Four servo plugs of a classroom robot arm must stand together at the edge of its base, wires upward, where a pupil can lift them out by hand. Each plug is 2.5 by 7.6 mm and 14 mm tall. The base offers a 3 mm thick tongue with one M3 thread; from that thread the tongue reaches 4 mm to the left, 6 mm to the right and 3 mm to the rear, and 13 mm forward it meets the edge of the base. The space to the left of the tongue is open down to the table. The only loads are fingers and the pull of thin leads, indoors, and 300 holders are needed a year.

Upright plugs need pockets several millimetres deep, which flat sheet cannot give, and 300 a year would not repay a mould. Printing in PA12 powder gives the pockets directly, and the loose powder supports the part that overhangs the tongue on the left.

The plugs stand in two pairs, each in a pocket of 5.3 by 7.9 mm, which leaves 0.3 mm of play. One pocket is 7.8 mm deep and the other 5 mm, with its floor 3.8 mm higher. The plugs stand 6 and 9 mm proud, enough for fingers.

One screw would let the holder turn, so a foot reaches down beside the tongue, 0.3 mm from its edge. It stops an anticlockwise turn, seen from above, which is how leads that pull toward the arm would turn the holder and slacken the screw. Against a clockwise turn there is only the grip of the tightened screw.

The foot is 2.4 mm long, though the tongue is 3 mm thick: the sheet's thickness strays by 0.24 mm, and beside a thin one a foot of 3 mm would stand on the table and keep the holder off the tongue. The wall of the higher pocket stands 3.35 mm from the screw's axis, and an M3 cap head reaches 2.75 mm. With the pocket 0.5 mm further back, only 0.1 mm would lie between them, less than a powder print strays; now it is 0.6 mm. For that, the pocket's front wall hangs 0.45 mm over the base, 3 mm above it.
 The outer walls are 1.1 mm. The web between the two pockets is only 0.4 mm and may print with gaps; the outer walls still hold the plugs.

The part in build123d (millimetres):

```python
"""Plug holder. It keeps the four plugs, two low and two high, at the base's edge for the controller's cable.

The origin is the base's, on the table: x to the right, y to the rear, z up. The tongue's thread is at HOLDER_SCREW.
"""

from build123d import *

T = 3  # every plate
CLEAR_D = 3.2  # an M3 screw passes or turns
FIT = 0.3  # of a pair of plugs in its pocket, and between the foot and the base
BASE_STEP = (-20, 50)  # the rear edge steps in beside the plugs
TONGUE = (-30, 66)  # of the base plate under the plug holder: its near edge and its end
HOLDER_SCREW = (-26, 63)
PLUG = (2.5, 7.6, 14)
HOLDER_WALL, HOLDER_TOP, HOLDER_FOOT, HOLDER_FAR = 1.1, 12, -33, -22
FOOT_L = 2.4  # clear of the table beside the thinnest sheet, 2.76
LOW_PLUGS, HIGH_PLUGS = (-32.8, 53.8, 4.2), (-25.8, 54.6, 8)  # the middle of each pair's pocket, and its floor; the high one's wall clears the screw's head by 0.6


def outline(*corners, mode=Mode.ADD):
    """A polygon through corners (x, y), or (x, y, radius) where they are rounded."""
    face = Face(Wire.make_polygon([c[:2] for c in corners]))
    for x, y, r in (c for c in corners if len(c) == 3):
        face = face.fillet_2d(r, [face.vertices().sort_by_distance((x, y, 0))[0]])
    add(face if face.normal_at().Z > 0 else -face, mode=mode)


def block(x0, y0, x1, y1, r=0, mode=Mode.ADD):
    outline(*[(*p, r) if r else p for p in ((x0, y0), (x1, y0), (x1, y1), (x0, y1))], mode=mode)


def holes(d, *places):
    with Locations(*places):
        Circle(d / 2, mode=Mode.SUBTRACT)


UP = (Align.CENTER, Align.CENTER, Align.MIN)

pair = (2 * PLUG[0] + FIT, PLUG[1] + FIT)
with BuildPart() as holder:
    with BuildSketch(Plane.XY.offset(T)):  # on the tongue
        outline((HOLDER_FOOT, BASE_STEP[1]), (HOLDER_FAR, BASE_STEP[1]), (HOLDER_FAR, TONGUE[1] + 1, 3), (HOLDER_FOOT, TONGUE[1] + 1, 3))
        holes(CLEAR_D, HOLDER_SCREW)
    extrude(amount=T)
    with BuildSketch(Plane.XY.offset(T)):  # the foot beside it
        block(HOLDER_FOOT, BASE_STEP[1] + FIT, TONGUE[0] - FIT, TONGUE[1] - 2 * T)
    extrude(amount=-FOOT_L)
    for (x, y, z), angle, top in ((LOW_PLUGS, 90, HOLDER_TOP), (HIGH_PLUGS, 0, HOLDER_TOP + 1)):
        with BuildSketch(Plane.XY.offset(min(z - HOLDER_WALL, 2 * T))):
            with Locations(Location((x, y), angle)):
                RectangleRounded(*[side + 2 * HOLDER_WALL for side in pair], 0.6)
        extrude(amount=top - min(z - HOLDER_WALL, 2 * T))
    for (x, y, z), angle in ((LOW_PLUGS, 90), (HIGH_PLUGS, 0)):
        with Locations(Location((x, y, z), angle)):
            Box(*pair, PLUG[2], align=UP, mode=Mode.SUBTRACT)

result = holder.part
```
